Where a carriage passes, the steel band that covers its beam is lifted, and at each end of the carriage something must lay it down again. That is this part's job: 800 a year, at up to 0.4 m/s in dust.

x runs from the carriage's middle and z from the drive axis. The band is 14 mm wide. Its upper face is at z 39.55 beyond x 89.4; inward of that it curves up with a 60 mm radius. It lies in a rebate 14.8 mm wide whose edges are at z 40.

The part floats in a slot in the carriage, 13.4 mm wide with its roof at z 54. The slot's inner end is round and reaches x 77.6, and a plate closes it at x 100. Below z 49.5 the slot opens into a channel 50 mm wide. A 7 mm coil spring at x 90 pushes down from the roof with 10 N when it is 10.5 mm long.

The band's upper face lies 0.45 mm below the rebate's edges, so the slider has to reach into the rebate to press it home. At 13 mm it is narrower than the rebate and has 0.2 mm a side in its own slot.

It is milled from acetal, which slides on steel without grease that would hold dust. The underside follows the band, flat at the outer end and then rising on the 60 mm curve, so the 10 N is spread and makes no kink. The inner lower edge is rounded by 2 mm.

The length is 22 mm, 0.2 short of each end of the slot. Its top is at z 53 and can rise 1 mm. From z 48.5 up, the inner end is rounded to match the slot. A 7.5 mm hole seats the spring at z 43.5, which gives it the 10.5 mm it needs and leaves about 4 mm of acetal above the band.

CAD program (build123d, mm):

```python
"""Band slider."""

import math
from build123d import *

LEAD_IN = 0.5
FRAME = 80
PROFILE_L = 480
BAND_T = 0.15
BAND_SEAT = 0.6
BAND_END = 12  # how far the band runs on past each end of the beam
BAND_LIFT, BAND_CREST, BAND_R, BAND_ANGLE = 9, 40, 60, 15  # its wave through the carriage
BAND_Z = FRAME / 2 - BAND_SEAT
BLOCK_T = 45
LENGTH = PROFILE_L + 2 * BLOCK_T
CARRIAGE_X = 289
BODY_L = 200
CHANNEL_Z = 49.5
SLIDER_L, SLIDER_W, SLIDER_PLAY, SLIDER_TOP, SLIDER_LIFT = 22, 13, 0.2, 53, 1  # each floats in a slot that the end plate shuts
SPRING_X, SPRING_Z, SPRING_HOLE_D = 90, 43.5, 7.5
SLIDER_X = (BODY_L - SLIDER_L) / 2 - SLIDER_PLAY
SLIDER_NOSE_X = SLIDER_X - (SLIDER_L - SLIDER_W) / 2
SLIDER_ROOF_Z = SLIDER_TOP + SLIDER_LIFT
SPRING_L = SLIDER_ROOF_Z - SPRING_Z
UP = (Align.CENTER, Align.CENTER, Align.MIN)


def rounded(corners):
    """A sketch through corners (u, v, radius)."""
    with BuildSketch() as shape:
        with BuildLine():
            Polyline(*[c[:2] for c in corners], close=True)
        make_face()
        for u, v, radius in corners:
            if radius:
                fillet(shape.vertices().sort_by_distance((u, v, 0))[0], radius)
    return shape.sketch


def mirrored(half):
    return half + [(-u, v, radius) for u, v, radius in reversed(half)]


def band_wave():
    """The band's underside from its crest down to the beam: the x of the two corners, and the tangent length at each."""
    tangent = BAND_R * math.tan(math.radians(BAND_ANGLE / 2))
    return BAND_CREST + tangent, BAND_CREST + tangent + BAND_LIFT / math.tan(math.radians(BAND_ANGLE)), tangent


def band_ends():
    return BLOCK_T - BAND_END - CARRIAGE_X, LENGTH - BLOCK_T + BAND_END - CARRIAGE_X


def under_band(offset):
    """All that lies under the band's underside, raised by offset; x from the carriage's middle."""
    upper, lower, _ = band_wave()
    shift, (start, end) = offset * math.tan(math.radians(BAND_ANGLE / 2)), band_ends()
    wave = mirrored([(lower + shift, BAND_Z + offset, BAND_R + BAND_T - offset), (upper + shift, BAND_Z + BAND_LIFT + offset, BAND_R + offset)])
    return rounded([(end, 0, 0), (end, BAND_Z + offset, 0), *wave, (start, BAND_Z + offset, 0), (start, 0, 0)])


def slider_section():
    with BuildSketch() as section:
        with Locations((SLIDER_X, SLIDER_TOP)):
            Rectangle(SLIDER_L, SLIDER_TOP - BAND_Z, align=(Align.CENTER, Align.MAX))
        add(under_band(BAND_T), mode=Mode.SUBTRACT)
        fillet(section.vertices().group_by(Axis.X)[0].sort_by(Axis.Y)[0], 2)
        chamfer(section.vertices().group_by(Axis.X)[-1].sort_by(Axis.Y)[0], LEAD_IN)
    return section.sketch


with BuildPart() as slider:
    extrude(Plane.XZ * slider_section(), amount=SLIDER_W / 2, both=True)
    with BuildSketch(Plane.XY.offset(CHANNEL_Z - SLIDER_LIFT)):  # the top is rounded to the end of its slot
        with Locations((SLIDER_NOSE_X, 0)):
            Rectangle(SLIDER_W, 2 * SLIDER_W, align=(Align.MAX, Align.CENTER))
            Circle(SLIDER_W / 2, mode=Mode.SUBTRACT)
    extrude(amount=SPRING_L, mode=Mode.SUBTRACT)
    with Locations((SPRING_X, 0, SPRING_Z)):
        Cylinder(SPRING_HOLE_D / 2, SPRING_L, align=UP, mode=Mode.SUBTRACT)

result = slider.part
```
